Air leaves the fan of a household robot through a rectangular spout and then a slotted grille in the outer wall, and something in between has to soften the noise without choking the flow. The spout's end is flat, 22 × 19 mm outside with an opening of 18.8 × 14.5 mm, and the outer wall stands 12 mm behind it at the nearest corner. The air is filtered, dry and slightly warm, the piece has to stay on the spout for the life of the robot, and 120,000 are needed a year.

The noise has to be damped while all the air still passes, so the piece is an open, coarse foam that the exhaust blows straight through. A closed baffle would turn the air within 12 mm.

It is a plain block, cut from sheet on a steel-rule die. The outline is 26 × 23 mm, 2 mm larger than the spout all round. It therefore covers the opening even when placed a little off, and the spout's whole rim is there to glue it to. The corners are rounded to 1 mm.

The thickness is 6 mm. That leaves about 5 mm to the outer wall at the nearest corner, so the air can spread to all the slots after the foam. How much pressure the foam costs has to be measured with the fan.

CAD program (build123d, mm):

```python
"""Exhaust foam. Coarse reticulated foam, which the exhaust blows through."""

from build123d import *

DRAFT = 1.0
FAN_Z = (43.0, 62.0)
OUTLET_X = (-29.0, -7.0)
SILENCER_T = 6.0


def figure(*corners, r=0):
    """A closed outline through corners (x, y) or (x, y, radius); r rounds those that name no radius."""
    with BuildSketch() as sketch:
        with BuildLine():
            Polyline(*[c[:2] for c in corners], close=True)
        make_face()
        for c in corners:
            if radius := c[2] if len(c) > 2 else r:
                fillet(sketch.vertices().sort_by_distance(c[:2])[0], radius)
    return sketch.face()


def oblong(xs, ys, r=0):
    return figure((xs[0], ys[0]), (xs[1], ys[0]), (xs[1], ys[1]), (xs[0], ys[1]), r=r)


def centred(length, width, at=(0, 0), r=0, turn=0):
    return Pos(*at) * Rot(0, 0, turn) * oblong(span(0, length), span(0, width), r)


def span(middle, width):
    return middle - width / 2, middle + width / 2


def drafted(sketch, start, end, draft=DRAFT, on=Plane.XY):
    """The sketch extruded from start to end above the plane, narrowing by the draft on the way."""
    body = Solid.extrude(Pos(0, 0, start) * sketch.face(), (0, 0, end - start))
    if draft:
        sides = [f for f in body.faces() if abs(f.normal_at().Z) < 0.01]
        body = body.draft(sides, Plane((0, 0, start), z_dir=(0, 0, end - start)), draft)
    return on.location * body


def pad(*args, **words):
    add(drafted(*args, **words))


with BuildPart() as part:
    pad(centred(OUTLET_X[1] - OUTLET_X[0] + 4, FAN_Z[1] - FAN_Z[0] + 4, r=1), 0, SILENCER_T, 0)

result = part.part
```
